- Keeps a plug-in card seated in its socket while the computer travels by road, with shocks of 5 g.
- Datum: x = 0 on the flat face of a steel bar, 24 mm wide, which carries the part. The card lies toward -x.
- The card's free edge is at x = -20.2, parallel to the bar's face. The card is 1.6 mm thick, weighs about 0.1 kg and stands at right angles to the bar.
- The part must push the card toward its socket, take up small errors in the card's height and stop its edge from swinging.
- It meets the card blind, as the bar is brought in along -x.
- Other cards may lie 20.32 mm to either side.
- Case air up to 55 °C.
- 400 a year.

The pad works as a spring and a guide at once, so I make it from one piece of EPDM rubber, cut from 10 mm sheet with no mould.

Free, it is 26 mm long and 10 x 10 mm in section. A groove 1.6 mm wide, as thick as the card, runs 3.5 mm into its end and holds the card's edge from both sides. The groove's floor is then 22.5 mm from the bar, where only 20.2 mm are free. The rubber is squeezed by 2.3 mm, about a tenth, which keeps pressure on the card even if it sits a millimetre low.

All four corners at the open end are cut back by 1.2 mm. The two at the groove lead the card in when the bar is brought up. The 10 mm width stays well clear of the neighbouring cards.

The part in CadQuery (millimetres):

```python
"""Long pad."""

import cadquery as cq

WIDTH = 172
T = 1.21
PCB = 1.6
COAT = 0.2
HALF = WIDTH / 2
LEFT = -HALF + T
CARRIER_X = (LEFT + COAT, 60)
BACKPLANE_X = -HALF + 10
SOCKET_H = 15.1
SOCKET_DEEP = 7.6
CARD_X = BACKPLANE_X + PCB + SOCKET_H - SOCKET_DEEP  # the fingers' edge
SHORT_CARD = (175, 106.7)
BAR_X = CARRIER_X[1]
PAD, PAD_T, PAD_SQUEEZE, PAD_GROOVE, PAD_LEAD = 10, 10, (1, 2.3), 3.5, 1.2  # squeeze: of the short and the long pad
card_height = SHORT_CARD[1]
squeeze = PAD_SQUEEZE[1]

length = BAR_X - CARD_X - card_height + squeeze + PAD_GROOVE
groove = cq.Workplane("XY", origin=(-length, 0, 0)).box(2 * PAD_GROOVE, PAD_T, PCB)
rubber = (
    cq.Workplane("XY", origin=(-length, 0, 0))
    .box(length, PAD_T, PAD, centered=(False, True, True))
    .cut(groove)
    .edges("|Y")
    .edges("<X")
    .chamfer(PAD_LEAD)
)

result = rubber
```
